Inner half of a toy robot's right leg. Datum: hip axis at the leg's seam; positions rearward/up, d inboard, mm. The floor is 74 down.

- Outer half: screws from inboard at −10.5/−35.4 and 20.1/−32.4 into 5 mm bosses reaching 1 past the seam; one from outboard at −6.2/0.5, joint at d −2.5. Pins 1.5 x 1.8 at −7.9/−19, 18.9/−19. A 5.85 peg enters 3.5 on the hip axis.
- Torso bearing: bore 11.15, d 5.35–13.35. Beyond it a lever, d 13.5–17, with an 8.05 x 5.05 hole, is screwed on and must turn with the leg.
- A fixed 5 mm pin at 14/0 must end the swing at ±10°.
- A link, 3 x 4.4 with 6 mm eyes, hangs from that pin to the shoe at 14/−50, d −1.5 to 1.5, and must move freely inside the leg.
- Shoe: bore 5.85 at 0/−50, mouth at d 18.
- Motor plug, 4.25 x 3.2, passes at 8.2/−5.8.
- Loads: 54 N upward at the sole; 690 N mm about the hip at full swing.
- All screws are tapping screws, 2.3 x 8; the lever's and the one from outboard have a 7 mm collar.
- 100,000 a year.

Hip and ankle both turn about axes square to the seam, so a straight pull can mould their pivots in one piece with the shell, in ABS.

The hip journal is 11 across with a 6 mm bore from the seam, which avoids a thick lump and takes the outer half's peg. Its end becomes an 8 x 5 key, so the lever cannot slip. The journal's section modulus is 119 mm³. The upward load acts 5.2 from its root and gives only 2.4 MPa, but a sideways push at the sole, 74 down, yields it near 65 N. I accept that limit.

The fixed pin runs in a curved slot 5.5 wide. Its flanks stay clear and its ends stop the swing; 690 / 14 is 49 N there. A 5 x 3.8 window passes the plug.

Below, the shell arches over the shoe and leaves a flap with a hollow 5.7 pin for the ankle. Tubes take the outer half's bosses, and sockets its pins.

The model, in FreeCAD:

```python
"""Leg inner right. Built as the left one and mirrored at the end.

The origin is on the floor in the leg's seam; in the result x points inboard, y rearward and z up. The hip axis is at y = -5.5, z = 74.
"""

import math
import FreeCAD as App
import Part
from FreeCAD import Vector

LEG_X, HIP_Z, ANKLE_Z = 32.5, 74, 24
PIVOT_Y, LINK_Y = -5.5, 8.5  # leg and link stand 14 apart in a parallelogram, which keeps the torso upright
HIP, ANKLE, LINK_TOP = (PIVOT_Y, HIP_Z), (PIVOT_Y, ANKLE_Z), (LINK_Y, HIP_Z)
STRIDE = 10
WALL = 1.5
DRAFT, SKIN_DRAFT = 0.6, 1
PIN_PLAY = 0.1
RIM_PIN_D, RIM_PIN_L, RIM_BOSS_D = 1.5, 1.8, 3.4
LEG_PINS = [(-13.4, 55), (13.4, 55)]
PILOT_D, CLEAR_D, BOSS_D = 1.92, 2.6, 5
WELL_D, TUBE_D, FLOOR, SPIGOT = 5, 7.4, 1.5, 1  # a screw well, its tube and floor, and how far the boss enters the tube
SEAT = FLOOR + SPIGOT  # depth of a head whose tube ends at the seam
HIP_D = 11
HIP_BORE = 6
HIP_KEY = (8, 5)
LEVER_X = (15.5, 19)
LINK_STEM_D = 5
SLOT_PLAY = 0.5
WIRE_HOLE, WIRE_WINDOW = (2.7, 68.2), (5, 3.8)  # the motor's plug passes the window in the leg
HIP_BORE_DEPTH = LEG_X - LEVER_X[1] - 2
KNUCKLE_ROWS = [(56, -11.6, 11.6, 10.5, 2.1), (62, -13.2, 13.2, 12.6, 2.1), (67, -14, 14, 13.8, 2.1), (72, -14.2, 14.2, 14, 2.1), (78, -12.8, 12.8, 12.3, 2.1), (81.5, -9.4, 9.4, 9, 2.1), (83.2, -4.4, 4.4, 4, 2.1)]
THIGH_ROWS = [(45, -15, 15, 13.8, 2.2), (50, -15.4, 15.4, 14.2, 2.2), (55, -15.4, 15.4, 14.6, 2.2), (59.5, -14.8, 14.8, 14.2, 2.2), (61.5, -13.8, 13.8, 13.2, 2.2)]
FLARE_ROWS = [(4, -25.4, 25.4, 24.2, 2.1), (14, -25.4, 25.4, 24.2, 2.1), (22, -25.2, 25.2, 24, 2.1), (30, -24.4, 24.4, 23, 2.1), (36, -22.9, 22.9, 21.4, 2.1), (44, -19.6, 19.6, 18, 2.1), (49.5, -15.8, 15.8, 14.5, 2.1), (53, -12, 12, 10.8, 2.1)]
LEG_FLAT = 5.2  # the knuckle's inner face
ARCH = [(-32, 34.6), (-21.4, 32, 8), (-15.2, 24.6, 20), (-10, 9.6, 1.5), (10.4, 9.6, 3), (15, 26, 20), (18.5, 35.4, 6), (32, 37.4), (32, 0), (-32, 0)]
RIDGE = [(-5, 12), (-8.6, 15), (-12, 23), (-15.6, 31), (-18.4, 37), (-21, 41.4), (-27, 44)]
ANKLE_BOSS_D, ANKLE_BOSS_X, ANKLE_BOSS_Z = 15, 25.8, 22  # across its face
ANKLE_PIN_D, ANKLE_HUB_D, ANKLE_HUB_X = 5.7, 8.6, (13, 18)
HIP_SCREW, HIP_SCREW_SEAT = (-11.7, 74.5), 4
SHIN_SCREWS = [(-16, 38.6), (14.6, 41.6)]


def tan(degrees):
    return math.tan(math.radians(degrees))


def polar(radius, degrees, centre=(0, 0)):
    return centre[0] + radius * math.cos(math.radians(degrees)), centre[1] + radius * math.sin(math.radians(degrees))


def spot(across, up, depth):
    return Vector(-depth, across, up)


def rect(a0, a1, z0, z1, radius=0):
    return [(a0, z0, radius), (a1, z0, radius), (a1, z1, radius), (a0, z1, radius)]


def grown(points, by):
    """The outline moved outward."""
    area = sum(p[0] * q[1] - q[0] * p[1] for p, q in zip(points, points[1:] + points[:1]))
    out = []
    for before, p, after in zip(points[-1:] + points, points, points[1:] + points[:1]):
        a, b = (Vector(v[1] - u[1], u[0] - v[0], 0).normalize() for u, v in ((before, p), (p, after)))
        shift = (a + b) * (math.copysign(1, area) * by / (1 + a.dot(b)))
        out.append((p[0] + shift.x, p[1] + shift.y, *p[2:]))
    return out


def outline(points, depth):
    """A polygon whose third numbers round its corners."""
    corners = [spot(*p[:2], depth) for p in points]
    turns = []
    for before, at, after, p in zip(corners[-1:] + corners, corners, corners[1:] + corners[:1], points):
        radius = p[2] if len(p) > 2 else 0
        if not radius:
            turns.append((at,))
            continue
        a, b = (before - at).normalize(), (after - at).normalize()
        angle = a.getAngle(b) / 2
        reach = min(radius / math.tan(angle), 0.48 * (before - at).Length, 0.48 * (after - at).Length)
        sag = reach * (1 - math.sin(angle)) / math.cos(angle)
        turns.append((at + a * reach, at + (a + b).normalize() * sag, at + b * reach))
    edges = []
    for t, u in zip(turns, turns[1:] + turns[:1]):
        if len(t) > 1:
            edges.append(Part.Arc(*t).toShape())
        edges.append(Part.LineSegment(t[-1], u[0]).toShape())
    return Part.Wire(edges)


def slab(points, start, end, draft=DRAFT):
    """A pad, rib or pocket: the outline at depth start, narrowing by the draft toward depth end."""
    if not draft:
        return Part.Face(outline(points, start)).extrude(Vector(start - end, 0, 0))
    return Part.makeLoft([outline(points, start), outline(grown(points, -abs(end - start) * tan(draft)), end)], True, True)


def peg(at, diameter, start, end, draft=DRAFT):
    """A boss, pin or hole: that diameter at depth start, narrowing by the draft toward depth end."""
    length = abs(end - start)
    base, way = spot(*at, start), Vector(start - end, 0, 0)
    if not draft:
        return Part.makeCylinder(diameter / 2, length, base, way)
    return Part.makeCone(diameter / 2, diameter / 2 - length * tan(draft), length, base, way)


def row_curve(rows, count=300):
    """Rows at even steps, on curves that pass through the given ones and never overshoot them."""
    steps = [math.hypot(b[0] - a[0], max(abs(v - u) for u, v in zip(a[1:4], b[1:4]))) for a, b in zip(rows, rows[1:])]
    rates = [[(v - u) / h for u, v in zip(a, b)] for a, b, h in zip(rows, rows[1:], steps)]
    slopes = [rates[0], *([2 * p * q / (p + q) if p * q > 0 else 0 for p, q in zip(a, b)] for a, b in zip(rates, rates[1:])), rates[-1]]
    out = []
    for i in range(count + 1):
        s, k = i * sum(steps) / count, 0
        while k < len(steps) - 1 and s > steps[k]:
            s, k = s - steps[k], k + 1
        t, h = s / steps[k], steps[k]
        out.append([(1 + 2 * t) * (1 - t) ** 2 * a + t * (1 - t) ** 2 * h * p + t * t * (3 - 2 * t) * b + t * t * (t - 1) * h * q for a, b, p, q in zip(rows[k], rows[k + 1], slopes[k], slopes[k + 1])])
    return out


def spline(points, start, end):
    """The cubic spline through the points at parameters 0, 1, 2..., with these derivatives at its ends."""
    last = len(points) - 1
    ratios, slopes = [0], [start]
    for k in range(1, last):
        ratios.append(1 / (4 - ratios[-1]))
        slopes.append(((points[k + 1] - points[k - 1]) * 3 - slopes[-1]) * ratios[-1])
    slopes.append(end)
    for k in range(last - 1, 0, -1):
        slopes[k] = slopes[k] - slopes[k + 1] * ratios[k]
    inner = [points[k] * 2 - points[k + 1] + (slopes[k] * 2 + slopes[k + 1]) * (1 / 3) for k in range(1, last)]
    poles = [points[0], points[0] + start * (1 / 3), *inner, points[-1] - end * (1 / 3), points[-1]]
    curve = Part.BSplineCurve()
    curve.buildFromPolesMultsKnots(poles, [4] + [1] * (last - 1) + [4], [float(k) for k in range(last + 1)], False, 3)
    return curve.toShape()


def skin(rows, grow=0):
    """Half of a sculpted body, lofted through rows (up, from, to, depth, fullness); grow moves its surface outward, or inward if negative."""
    fine = row_curve(rows)
    low, high = rows[0][0], rows[-1][0]
    middle, rise = (low + high) / 2, (high - low) / 2
    curves = []
    for row in fine[::15 if len(rows) > 7 else 25]:
        level = (row[0] - middle) / rise
        up = row[0] + level * grow * (0.9 if grow > 0 else 1)
        near = [(r, math.sqrt(max(grow ** 2 - (r[0] - up) ** 2, 0))) for r in fine if abs(r[0] - up) <= abs(grow)] or [(row, abs(grow))]
        edge = lambda k, way: way * (max(way * r[k] + t for r, t in near) if grow > 0 else min(way * r[k] - t for r, t in near))
        a0, a1, depth = edge(1, -1), edge(2, 1), edge(3, 1)
        lean = depth * tan(SKIN_DRAFT)
        n = row[4]
        points = []
        for k in range(17):
            c, s = polar(1, 180 * k / 16)
            r = (abs(c) ** n + abs(s) ** n) ** (-1 / n)
            points.append(spot((a0 + a1) / 2 + ((a1 - a0) / 2 - lean * r * s) * r * c, up - level * lean * r * s * 0.6, depth * r * s if 0 < k < 16 else 0))
        ways = [spot(-lean, -way * level * lean * 0.6, way * depth) * (math.pi / 16) for way in (1, -1)]
        curves.append(Part.Wire([spline(points, *ways)]))
    surface = Part.makeLoft(curves, False, False, False, 8).Faces[0]
    ends = [e for e in surface.Edges if abs(e.CenterOfMass.x) > 0.01]
    rails = [e for e in surface.Edges if abs(e.CenterOfMass.x) <= 0.01]
    chords = [Part.makeLine(e.Vertexes[0].Point, e.Vertexes[-1].Point) for e in ends]
    back = Part.Face(Part.Wire([rails[0], chords[0], rails[1], chords[1]]))
    body = Part.Compound([surface, back, *(Part.Face(Part.Wire([e, c])) for e, c in zip(ends, chords))])
    body.sewShape()
    return Part.Solid(body.Shells[0])


def raised(rows, points, height):
    """A plate that follows the skin."""
    return skin(rows, height).common(slab(points, -1, 45))


def stroke(points, width, radius=12):
    """The outline of a line of that width."""
    sides = []
    for way in (1, -1):
        for k, p in enumerate(points):
            a, b = points[max(k - 1, 0)], points[min(k + 1, len(points) - 1)]
            normal = Vector(b[1] - a[1], a[0] - b[0], 0).normalize() * (way * width / 2)
            sides.append((p[0] + normal.x, p[1] + normal.y, radius if 0 < k < len(points) - 1 else 0))
    return sides[:len(points)] + sides[:len(points) - 1:-1]


def arc_slot(centre, through, pin_d, start, end):
    """The slot that a pin sweeps over the stride: its flanks run clear of the pin, and its ends stop it."""
    radius, middle = math.dist(centre, through), math.degrees(math.atan2(through[1] - centre[1], through[0] - centre[0]))
    width, sweep = pin_d + SLOT_PLAY, STRIDE - math.degrees((SLOT_PLAY / 2 - 0.02) / radius)
    at = lambda r, angle: spot(*polar(r, middle + angle, centre), start)
    sides = [Part.Arc(*(at(r, a) for a in (-sweep, 0, sweep))).toShape() for r in (radius - width / 2, radius + width / 2)]
    tips = [spot(*polar(width / 2, middle + way * (sweep + 90), polar(radius, middle + way * sweep, centre)), start) for way in (-1, 1)]
    ends = [Part.Arc(at(radius - width / 2, a), tip, at(radius + width / 2, a)).toShape() for a, tip in zip((-sweep, sweep), tips)]
    return Part.Face(Part.Wire([sides[0], ends[1], sides[1], ends[0]])).extrude(Vector(start - end, 0, 0))


def around(centre, across, up, radius=0):
    return rect(centre[0] - across / 2, centre[0] + across / 2, centre[1] - up / 2, centre[1] + up / 2, radius)


def tube(at, seat, reach=45, draft=DRAFT):
    return peg(at, TUBE_D, seat - FLOOR - SPIGOT, reach, -draft)


def well(at, seat):
    joint = seat - FLOOR
    return [
        peg(at, WELL_D, seat, 50, -DRAFT),
        peg(at, CLEAR_D, joint - 2, seat + 1, 0),
        peg(at, BOSS_D + 0.15, joint, joint - SPIGOT - 0.5, -3),
    ]


def boss(at, top, reach=45):
    return peg(at, BOSS_D, top, reach, -DRAFT)


def pilot(at, top, depth=7.5, way=1):
    """The hole that the screw cuts its thread in, with a lead-in."""
    return [peg(at, PILOT_D, top - way, top + way * depth, 0.5), peg(at, PILOT_D + 0.7, top - way * 0.1, top + way * 0.4, 45)]


def rim_bosses(places):
    return [peg(at, RIM_BOSS_D, -1, 45, -1) for at in places]


def rim_sockets(places):
    """The sockets that the outer half's tapered pins enter."""
    return [peg(at, RIM_PIN_D + PIN_PLAY, 0, RIM_PIN_L + 0.2, 2) for at in places]


def pelvis_scoop(grow=0):
    """The inner side of the knuckle is flat, and the thigh is scooped under the pelvis."""
    scoop = slab(grown([(-LEG_FLAT, 90), (-LEG_FLAT, 61.4, 2), (-17, 54.4), (-17, 90)], grow), -30, 30, 0)
    return scoop.rotated(Vector(0, 0, 0), Vector(0, 0, 1), -90)


def emblem(z, size, floor):
    """The hook and three dots that are sunk in the ankle boss."""
    hook = [(size * a, z + size * b) for a, b in ((0.34, -0.72), (0.3, -0.1), (0, 0.2), (-0.3, -0.2), (-0.52, -0.6))]
    dots = [peg(polar(0.58 * size, angle, (0, z)), 1.3, floor, floor + 4, 0) for angle in (10, 90, 170)]
    return [slab(stroke(hook, 1.1, 2), floor, floor + 4, 0), *dots]


def leg_outside():
    leg = skin(FLARE_ROWS)
    leg = leg.fuse(raised(FLARE_ROWS, stroke(RIDGE, 1.6), 0.5))
    leg = leg.fuse(skin(THIGH_ROWS))
    leg = leg.fuse(skin(KNUCKLE_ROWS))
    leg = leg.fuse(peg((0, ANKLE_BOSS_Z), ANKLE_BOSS_D, ANKLE_BOSS_X, 20.5, -35)).removeSplitter()
    leg = leg.cut(emblem(ANKLE_BOSS_Z, 7.6, ANKLE_BOSS_X - 0.5))
    leg = leg.fuse(peg(HIP_SCREW, TUBE_D, 0, LEG_FLAT + 1)).removeSplitter()
    return leg.cut(pelvis_scoop())


def arch():
    return slab(ARCH, -1, 30)


def leg_room(wall=WALL):
    room = skin(FLARE_ROWS, -wall)
    for rows in (THIGH_ROWS, KNUCKLE_ROWS):
        room = room.fuse(skin(rows, -wall))
    return room.removeSplitter().cut(pelvis_scoop(wall))


def leg_shell(inside):
    # A leg half with its arches
    tip, face = ANKLE_HUB_X
    room = leg_room().fuse(peg((0, ANKLE_BOSS_Z), ANKLE_BOSS_D - 1, ANKLE_BOSS_X - 2, 19, -20)).removeSplitter()
    room = room.cut(peg(ANKLE, ANKLE_HUB_D - 0.6, face + 0.2, 30, -2))
    room = room.cut([peg(ANKLE, ANKLE_PIN_D, face + 2, tip + 1), peg(ANKLE, ANKLE_PIN_D - 0.15, tip + 1, tip + 0.5, 30)])
    room = room.cut([*inside, *rim_bosses(LEG_PINS)])
    shell = leg_outside().cut(room)
    shell = shell.cut([arch(), peg(ANKLE, 2.7, tip, ANKLE_BOSS_X - 3, 1)])
    return shell.cut(rim_sockets(LEG_PINS))


def make_leg_inner_left():
    # With the hip's hollow journal, which runs on to the seam and is ribbed to the knuckle, its key, the slot for the link's pin and the window for the motor leads
    top, journal, end = FLOOR - HIP_SCREW_SEAT, LEG_X - LEVER_X[1], LEG_X - LEVER_X[0] - 0.1
    ribs = [slab(points, -0.5, 10, -DRAFT) for points in (rect(PIVOT_Y - 0.6, PIVOT_Y + 0.6, 60.5, 85), stroke([HIP, (3, 82.5)], 1.2))]
    shell = leg_shell([peg(HIP_SCREW, TUBE_D - 0.6, -1, 10, -DRAFT), peg(HIP, HIP_D - 0.6, -1, 10, -1), *ribs, *(tube(at, SEAT, draft=1) for at in SHIN_SCREWS)])
    shell = shell.fuse(boss(HIP_SCREW, top, 0.5))
    shell = shell.fuse(peg(HIP, HIP_D, LEG_FLAT, journal))
    shell = shell.fuse(slab(around(HIP, *HIP_KEY, 0.5), journal - 0.1, end)).removeSplitter()
    shell = shell.cut([hole for at in SHIN_SCREWS for hole in well(at, SEAT)])
    shell = shell.cut(pilot(HIP_SCREW, top, 7) + pilot(HIP, end, 7, -1))
    shell = shell.cut([peg(HIP, HIP_BORE, -0.1, HIP_BORE_DEPTH, 1), peg(HIP, HIP_BORE + 1, -0.1, 0.6, 45)])
    shell = shell.cut([arc_slot(HIP, LINK_TOP, LINK_STEM_D, 2.5, 7), slab(around(WIRE_HOLE, *WIRE_WINDOW, 0.6), 2.5, 7, 0)])
    return shell.removeSplitter()


result = make_leg_inner_left().mirror(Vector(0, 0, 0), Vector(1, 0, 0))
Part.show(result)
```
